A chromed 50 mm rod slides 212 mm in and out of a spring housing, through a bronze guide ring. We need the piece that keeps the guide ring in place, carries the rod's wiper and holds grease round the rod.

The housing's front face is the datum, square to the rod. The guide ring's flange, 72 mm across, lies flush with it in a 73 mm recess. Outside that recess the face is solid steel, 14 mm thick or more, out to 245 mm, and may be machined. The wiper is a bought metal-cased one, 50 x 60 x 7 mm, and must face outwards.

Fitters add grease from outside. Only the drag of rod and wiper loads the piece. It works in a damp hall. Yearly need: 200.

Everything here is round and concentric, so the ring is turned from S355: 110 mm outside and 26 mm long. Bare, it would rust in the damp hall, so its outside is painted; the bore, the wiper's seat, the thread and the face on the housing stay free of paint.

The outer end has a 60 mm seat, 7 mm deep, for the wiper. Behind it the bore is 56 mm. That covers the guide ring's flange and leaves 3 mm round the rod, a grease room of about 9.5 cm³ over its 19 mm length.

An M10 x 1 thread enters from the side, at the middle of that room, and its drilling runs through to the bore. A plug closes it between greasings.

Four 6.6 mm holes on a 92 mm circle take M6 screws. They pass clear of the 73 mm recess, and their 10 mm heads stay within the outside diameter.

The model, in OpenSCAD:

```openscad
// Clamp ring.

$fn = 96;

LEAD_IN = 0.8;
CLEAR_6 = 6.6;  // clearance hole for M6

PLUG_D = 10;  // DIN 906 taper plug
PLUG_PITCH = 1;
PLUG_LENGTH = 8;

PISTON_ROD = 50;
CLAMP_RING = [110, 26, 92];  // outside diameter, height, bolt circle
WIPER = [60, 7];  // diameter and depth of its seat

eps = 1;


// The turned ring, with a lead-in on each free corner.
module retainer() {
    outside = CLAMP_RING[0] / 2;
    height = CLAMP_RING[1];
    bore = (PISTON_ROD + 6) / 2;
    seat = WIPER[0] / 2;
    shoulder = height - WIPER[1];

    rotate_extrude($fn = 192)
        polygon([
            [bore + LEAD_IN, 0],
            [outside - LEAD_IN, 0],
            [outside, LEAD_IN],
            [outside, height - LEAD_IN],
            [outside - LEAD_IN, height],
            [seat + LEAD_IN, height],
            [seat, height - LEAD_IN],
            [seat, shoulder],
            [bore + LEAD_IN, shoulder],
            [bore, shoulder - LEAD_IN],
            [bore, LEAD_IN]
        ]);
}

module retainer_holes() {
    for (angle = [45 : 90 : 315])
        rotate([0, 0, angle])
            translate([CLAMP_RING[2] / 2, 0, -eps])
                cylinder(d = CLEAR_6, h = CLAMP_RING[1] + 2 * eps);
}

// A plug's thread from the outside, its core drilled through to the bore.
module grease_port() {
    drilled = (CLAMP_RING[0] - PISTON_ROD) / 2;

    translate([-CLAMP_RING[0] / 2, 0, (CLAMP_RING[1] - WIPER[1]) / 2])
        rotate([0, 90, 0])
            translate([0, 0, -eps]) {
                cylinder(d = PLUG_D, h = PLUG_LENGTH + 4 + eps);
                cylinder(d = PLUG_D - PLUG_PITCH, h = drilled + eps);
            }
}

difference() {
    retainer();
    retainer_holes();
    grease_port();
}
```
